Power leaves a crawler's sealed drive body through this shaft, into sewage. Measured from the body's middle plane, a bevel wheel of 12 mm bore sits from −2 to 26 mm, between two bearings of 12 mm bore and 8 mm width, at 26 to 34 and at −26 to −34. Outside, a chain sprocket of 12 mm bore sits from 48 to 70, with the chain at 57; a lip seal and an O-ring run on the shaft before it. Peak torque is 16 N·m. The chain then pulls 570 N, and the bevel teeth push 770 N at 13.5 mm. The shaft needs 0.2 mm of end float. Two go in each of 40 crawlers a year.

The bores fix 12 mm, so the material has to do the rest. Under the bevel wheel a 4 mm key seat, 2.5 deep, leaves 9.5 mm. In one direction of travel chain and tooth loads add up there to about 20 N·m of bending; with 16 N·m of torque, a round core of 9.5 mm would see roughly 290 MPa. Annealed 316 yields near 205, so the shaft is turned from cold-drawn 316 bar. That grade also resists sewage under the seals.

A 15 mm collar from −25.8 to −2 is the only step up. The bevel wheel rests on one side of it and the inner bearing on the other, 0.2 mm back for the float.

Journals are 12.01 mm, for inner rings that are pressed on. Past the outer bearing the shaft drops to 11.97, so the sprocket slides on over its own key. Both key seats lie on the same side and are cut in one setting.

The model, in FreeCAD:

```python
"""Stub shaft."""

import FreeCAD as App
import Part
from FreeCAD import Vector

BEARINGS = {6004: (20, 27, 42, 12), 6001: (12, 17.1, 28, 8), 3200: (10, 17.7, 30, 14), 6805: (25, 28.8, 37, 7), 6803: (17, 19.9, 26, 5), 6800: (10, 12.9, 19, 5)}
JOURNAL = 0.005
STUB_D = 12
STUB_END = 70
GEAR_X = 26
BEVEL_SEAT = -2
STUB_KEYS = [(12, 25), (58.5, 20)]
STUB_FLOAT = 0.2  # end float, left beyond the inner bearing; the bevel teeth's thrust pushes the shaft toward the sprocket
Y = Vector(0, 1, 0)
Z = Vector(0, 0, 1)


def half_section(*corners):
    """The section of a turned piece as (radius, z); a third number chamfers that corner."""
    ends = [Vector(c[0], 0, c[1]) for c in corners]
    points = []
    for i, c in enumerate(corners):
        p = ends[i]
        if len(c) > 2:
            before, after = ends[i - 1], ends[(i + 1) % len(ends)]
            points += [p + (q - p).normalize() * c[2] for q in (before, after)]
        else:
            points.append(p)
    return Part.Face(Part.makePolygon(points + points[:1]))


def turn(*corners):
    return half_section(*corners).revolve(Vector(0, 0, 0), Z, 360)


def key_seat(shaft_d, width, z, length):
    """DIN 6885 seat on the +y side of a shaft along z."""
    y = shaft_d / 2 - key_depth(width)
    w = width / 2
    low, high = z - length / 2, z + length / 2
    a, b = Vector(-w, y, low + w), Vector(-w, y, high - w)
    c, d = Vector(w, y, high - w), Vector(w, y, low + w)
    seat = Part.Wire([
        Part.LineSegment(a, b).toShape(),
        Part.Arc(b, Vector(0, y, high), c).toShape(),
        Part.LineSegment(c, d).toShape(),
        Part.Arc(d, Vector(0, y, low), a).toShape(),
    ])
    return Part.Face(seat).extrude(Y * width)


def key_depth(width):
    return {3: 1.8, 4: 2.5, 6: 3.5}[width]


r, slip, start, shoulder = STUB_D / 2 + JOURNAL, STUB_D / 2 - 0.015, -GEAR_X - BEARINGS[6001][3], STUB_FLOAT - GEAR_X
# cold-drawn bar
part = turn((0, start), (r, start, 0.6), (r, shoulder), (7.5, shoulder), (7.5, BEVEL_SEAT), (r, BEVEL_SEAT), (r, -start), (slip, 1 - start), (slip, STUB_END, 1), (0, STUB_END))
for middle, length in STUB_KEYS:
    part = part.cut(key_seat(STUB_D, 4, middle, length))

result = part
Part.show(result)
```
